Design the plate through which water, air, vacuum and drain enter a clean-room machine. It closes the gap between two steel posts, 470 mm apart.

Datum: y = 0 on the near post's side face, z = 0 on the sill between the posts, x = 0 on the posts' outer faces, inwards negative.

- M5 threads at x = -31: near post z 38 and 338; far post z 188.
- Six M20 bulkhead unions: y 105, 225, 345; z 63 and 148.
- Air regulator, mounted outside: centre y 140, z 301. M4 threads in its back 35 above and below centre; its ports lie within a 46 mm circle.
- Drain pipe, 32 mm outside: y 285, z 106.
- Drip tray behind, its face at x = -20, with M4 threads at y 72 and 378, z 12.

Someone may pull a hose with 100 N. The surface is wiped with water and alcohol. 40 a year.

All the connections share one flat face, so I use one sheet with a flange folded back at each post. It is 2 mm stainless 304, laser-cut, folded and polished, because it is wiped wet.

The sheet stands 360 mm high, from the sill to above the regulator. The 24 mm flanges run along the posts' side faces and take two M5 screws on the near side and one on the far side. The plate is 468 mm wide, because at the gap's full 470 mm a small error in the folds or the welded posts would keep it out. The near flange lies against its post; at the far screw, washers between flange and post fill the remaining 2 mm. Above and below them a 2 mm slit stays open.

Union holes are 20.5 mm and the drain's is 32.5 mm. The regulator gets a 48 mm opening, so that both its ports can be piped from behind, with a 4.5 mm screw hole above and below. Two more such holes hold the drip tray.

Taken as a plain strip, a 100 N pull at mid-span bends it with 11.7 N m. Across a pair of union holes 319 mm of width remains, so the stress is 11,700/(319 × 2²/6) = 55 MPa. The plate gives visibly and springs back.

The model, in CadQuery:

```python
"""Utility plate, in the machine's coordinates: the brief's datum lies at x 1350, y 655, z 162."""

import cadquery as cq

LENGTH = 1165
TIMBER = (250, 62, 112)
SILL_H = 50
SILL_Z = TIMBER[2]
FLOOR_Z = SILL_Z + SILL_H
DEPTH = 40
END_YS = (0, LENGTH - DEPTH)
MID_POST_Y = 615
UTILITY_X = 1332
UNION_TRAY = (80, 320)
DRAIN_D = 32
OUTLET_Y = 940
OUTLET_Z = 268
CLEARANCE = {3: 3.4, 4: 4.5, 5: 5.5, 6: 6.6, 8: 9}

# Hole centres (y, z) in the web
UNIONS = [(y, z) for y in (760, 880, 1000) for z in (225, 310)]
REGULATOR = (795, 463)
UNION_TRAY_SCREWS = [(720 + y, FLOOR_Z + 12) for y in (7, UNION_TRAY[1] - 7)]
REGULATOR_SCREWS = [(REGULATOR[0], REGULATOR[1] + dz) for dz in (-35, 35)]

# Hole centres (x, z) in the flanges
UTILITY_SCREWS = [(UTILITY_X - 13, z) for z in (200, 500)]
UTILITY_POST_SCREW = [(UTILITY_X - 13, 350)]

t = 2
flange = 24
height = 522 - FLOOR_Z
y0 = MID_POST_Y + DEPTH
fitting_gap = 2  # at the far post, filled with washers at the screw
y1 = END_YS[1] - fitting_gap

# Folded sheet, bent to an inside radius of t
inside = (
    cq.Workplane("XY", origin=(UTILITY_X - flange, y0 + t, FLOOR_Z))
    .box(flange - t, y1 - y0 - 2 * t, height, centered=False)
    .edges("|Z and >X")
    .fillet(t)
)
plate = (
    cq.Workplane("XY", origin=(UTILITY_X - flange, y0, FLOOR_Z))
    .box(flange, y1 - y0, height, centered=False)
    .edges("|Z and >X")
    .fillet(2 * t)
    .cut(inside)
)

# Web holes for the unions, regulator, drain and screws
web_holes = (
    cq.Workplane("YZ", origin=(UTILITY_X - t, 0, 0))
    .pushPoints(UNIONS)
    .circle(20.5 / 2)
    .pushPoints([REGULATOR])
    .circle(48 / 2)
    .pushPoints([(OUTLET_Y, OUTLET_Z)])
    .circle((DRAIN_D + 0.5) / 2)
    .pushPoints(UNION_TRAY_SCREWS + REGULATOR_SCREWS)
    .circle(CLEARANCE[4] / 2)
    .extrude(t)
)
plate = plate.cut(web_holes)

# Flange screw holes
near_holes = (
    cq.Workplane("XZ", origin=(0, y0, 0))
    .pushPoints(UTILITY_SCREWS)
    .circle(CLEARANCE[5] / 2)
    .extrude(-t)
)
far_holes = (
    cq.Workplane("XZ", origin=(0, y1, 0))
    .pushPoints(UTILITY_POST_SCREW)
    .circle(CLEARANCE[5] / 2)
    .extrude(t)
)
plate = plate.cut(near_holes).cut(far_holes)

result = plate
```
